The camera of a small drone tilts from level to straight down, and its servo travels with it. This part is the front of their housing.

Datum: middle of the tilt axis; x left, y up, z along the line of sight.

- Fixed cheeks stand 36.8 apart, with split bearings of 6.85 from x ±18.4 to about ±19.5.
- The floor is 17.6 from the axis and must not be touched.
- Camera: barrel 6.6 in diameter, its face at x 6.6, y 0, z 12.0; behind it a block 8 x 8 from z 6.4 to 9.4.
- A clear disc, 8.6 in diameter and 0.5 thick, protects the lens.
- Servo: x -12.4 to 1.4, 8 high, z -4.7 to 11.3. Its shaft, with a hub of 4.2, leaves along the axis to the right. It turns the housing with up to 20 mN m.
- Leads leave along the axis to the left.
- A rear half closes the housing at z 0, with 1.4 screws from behind at (14, 4.6) and (-14.4, -5.75).

100,000 a year.

Camera and servo must drop in from behind and sit without slack, so this half is a cup, moulded in ABS and drawn along the line of sight. It ends at the tilt axis. Each half of the housing then carries half of both journals, and neither has an undercut.

The journals are 6.6 mm with a 4.6 mm bore, which passes the servo's hub on one side and the leads on the other.

The snout narrows toward a face at 13 mm, and a low ring round the lens takes the clear disc. The farthest corner is 14.8 mm from the axis, which leaves 2.8 mm to the floor.

Ribs guide camera and servo, and should leave 0.03 mm a side. As drawn they leave more: the 0.03 mm is set at z 14, and the ribs' draft of 0.6° opens it to 0.08 to 0.11 mm along the camera's block and 0.06 to 0.15 mm along the servo. Before the mould is cut, the guiding faces must move in by 0.05 mm at the camera and 0.03 mm at the servo, which brings the gap to 0.03 mm at the front end of each. Behind that the draft still opens it, to 0.06 mm at the camera's back and 0.12 mm at the rear ends of the servo's ribs, so a drop of glue there must take up the slack before the rear half goes on. Only 1.2 mm separates the two, so one rib there serves as the camera's side guide and the servo's end stop. The brow's raised panel and slot and the blind lens marks are styling.

The model, in CadQuery:

```python
"""Pod front."""

import math
import cadquery as cq

SMALL_SCREW = dict(pilot=1.1, boss=3.0)
CHEEK_IN = 18.4
POD_HALF, POD_R, POD_FACE, POD_JOURNAL = 18, 9.5, 13, 6.6
POD_SECTIONS = [(0, POD_HALF, POD_R, 2), (6.3, 16.4, 9.3, 3.6), (11.8, 14.5, 8.3, 5), (POD_FACE, 13.4, 7, 4.6)]  # distance, half width, half height, corner
LENS_X = 6.6
LENS_RING_D = 11.4
LENS_RING_H = 0.8
WINDOW_D = 8.6
BROW_SLOT = (0.6, 9.8, 8, 0.45)  # its ends across the pod, its distance from the axis, its depth
CAMERA_BACK = POD_FACE - 6.6
POD_SCREWS = [(14, 4.6), (-14.4, -5.75)]
SERVO = dict(wide=8, ahead=11.3, inner=1.4)


def lean(height, angle):
    return abs(height) * math.tan(math.radians(angle))


def rectangle(x0, x1, y0, y1, z, radius=0):
    wire = cq.Wire.makePolygon([cq.Vector(x, y, z) for x, y in ((x0, y0), (x1, y0), (x1, y1), (x0, y1))], close=True)
    return wire.fillet2D(radius, wire.Vertices()) if radius else wire


def ruled(*wires):
    return cq.Workplane(obj=cq.Solid.makeLoft(list(wires), True))


def prism(x0, x1, y0, y1, z0, z1, draft, radius=0):
    """A rectangle raised from z0 to z1, narrowing by its draft on the way."""
    by = lean(z1 - z0, draft)
    y0, y1 = sorted((y0, y1))
    return ruled(
        rectangle(x0, x1, y0, y1, z0, radius),
        rectangle(x0 + by, x1 - by, y0 + by, y1 - by, z1, radius and radius - by),
    )


def rib(x0, x1, y0, y1, z0, z1, draft=0.6):
    return prism(x0, x1, y0, y1, z0, z1, draft)


def post(at, d, z0, z1, draft=0.6):
    """A boss or core pin, d across at z0, narrowing toward z1."""
    cone = cq.Solid.makeCone(
        d / 2, d / 2 - lean(z1 - z0, draft), abs(z1 - z0), cq.Vector(at[0], at[1], z0), cq.Vector(0, 0, math.copysign(1, z1 - z0))
    )
    return cq.Workplane(obj=cone)


def rod(at, d, z0, z1):
    return cq.Workplane("XY", origin=(at[0], at[1], z0)).circle(d / 2).extrude(z1 - z0)


def turned(profile, at=(0, 0)):
    """An (r, z) outline revolved about an axis along z."""
    return cq.Workplane("XZ", origin=(at[0], at[1], 0)).polyline(profile).close().revolve(360, (0, 0, 0), (0, 1, 0))


def pilot(at, screw, z0, z1):
    """A thread-forming screw's hole, from its mouth at z0, with a lead-in."""
    r, way = screw["pilot"] / 2, math.copysign(1, z1 - z0)
    return turned([(0, z0 - way * 0.3), (r + 0.2, z0 - way * 0.3), (r + 0.2, z0), (r, z0 + way * 0.3), (r - lean(z1 - z0, 0.5), z1), (0, z1)], at)


def height_on(line, s):
    return next(z0 + (z1 - z0) * (s - s0) / (s1 - s0) for (s0, z0), (s1, z1) in zip(line, line[1:]) if s0 <= s <= s1)


def snout(wall=0):
    sections = []
    for k, (z, w, h, r) in enumerate(POD_SECTIONS):
        z = min(z, POD_FACE - wall) - (0.6 * wall if k == 2 else 0)
        side = wall * (0.6 if k == 3 else 1)
        sections.append(rectangle(side - w, w - side, side - h, h - side, z, r - wall * 0.8))
    return ruled(*sections)


def brow_slot(grow=0):
    """The slot in the brow over the lens, open to the front, or what lies a wall inside it."""
    x0, x1, start, deep = BROW_SLOT
    x0, x1 = x0 - 1.5 * grow, x1 + grow
    brow = [(z, h) for z, _, h, _ in POD_SECTIONS]
    floor = [(height_on(brow, z) - deep - grow, z) for z in (start, POD_SECTIONS[2][0])]
    profile = [(POD_R + 1, start - 0.3 - 3 * grow), *floor, (floor[1][0] - 0.3, POD_FACE + 1), (POD_R + 1, POD_FACE + 1)]
    return cq.Workplane("YZ", origin=(x0, 0, 0)).polyline(profile).close().extrude(x1 - x0)


def half_journals():
    r = POD_JOURNAL / 2
    return cq.Workplane("YZ").moveTo(-r, 0).threePointArc((0, r), (r, 0)).close().extrude(CHEEK_IN + 1.3, both=True)


def make_pod_front():
    lens = (LENS_X, 0)
    pod = snout().union(half_journals())
    pod = pod.union(prism(-11.5, -2, 6, POD_R + 0.4, 0, 11.2, 2, 0.9))  # raised panel on the brow
    pod = pod.union(
        turned([(0, POD_FACE - 0.3), (LENS_RING_D / 2 + 0.2, POD_FACE - 0.3), (LENS_RING_D / 2 - 0.4, POD_FACE + LENS_RING_H), (0, POD_FACE + LENS_RING_H)], lens)
    )
    pod = pod.cut(snout(1).cut(brow_slot(1)))
    pod = pod.cut(cq.Workplane("YZ").circle(POD_JOURNAL / 2 - 1).extrude(25, both=True))
    pod = pod.cut(rod(lens, WINDOW_D + 0.2, POD_FACE + 0.1, 16)).cut(rod(lens, 5, 10.5, 16))
    for x, d in ((-7.4, 7.4), (-1.5, 2.8)):  # blind lenses
        pod = pod.cut(post((x, 0), d, POD_FACE + 0.1, POD_FACE - 0.3, 30))
    pod = pod.union(rib(-11.4, 0.4, -4.1, 4.1, POD_FACE - 0.6, SERVO["ahead"] + 0.03))  # seat of the servo

    # Cradles of servo and camera, screw bosses
    inside = snout(0.5)
    for k in (1, -1):
        for x in (-10, -1):
            pod = pod.union(rib(x - 0.7, x + 0.7, k * (SERVO["wide"] / 2 + 0.03), k * 10, 14, 3).intersect(inside))
        pod = pod.union(rib(LENS_X - 2.5, LENS_X + 2.5, k * 4.03, k * 5.3, 14, CAMERA_BACK - 0.5).intersect(inside))
    for x0, x1 in ((SERVO["inner"] + 0.03, LENS_X - 4.03), (LENS_X + 4.03, LENS_X + 5.3)):  # the inner one is the servo's end stop too
        pod = pod.union(rib(x0, x1, -2.5, 2.5, 14, CAMERA_BACK - 0.5).intersect(inside))
    for at in POD_SCREWS:
        pod = pod.union(post(at, SMALL_SCREW["boss"] + 0.4, 13, 0).intersect(inside))
        pod = pod.cut(pilot(at, SMALL_SCREW, 0, 5))
    return pod.cut(brow_slot())


result = make_pod_front()
```
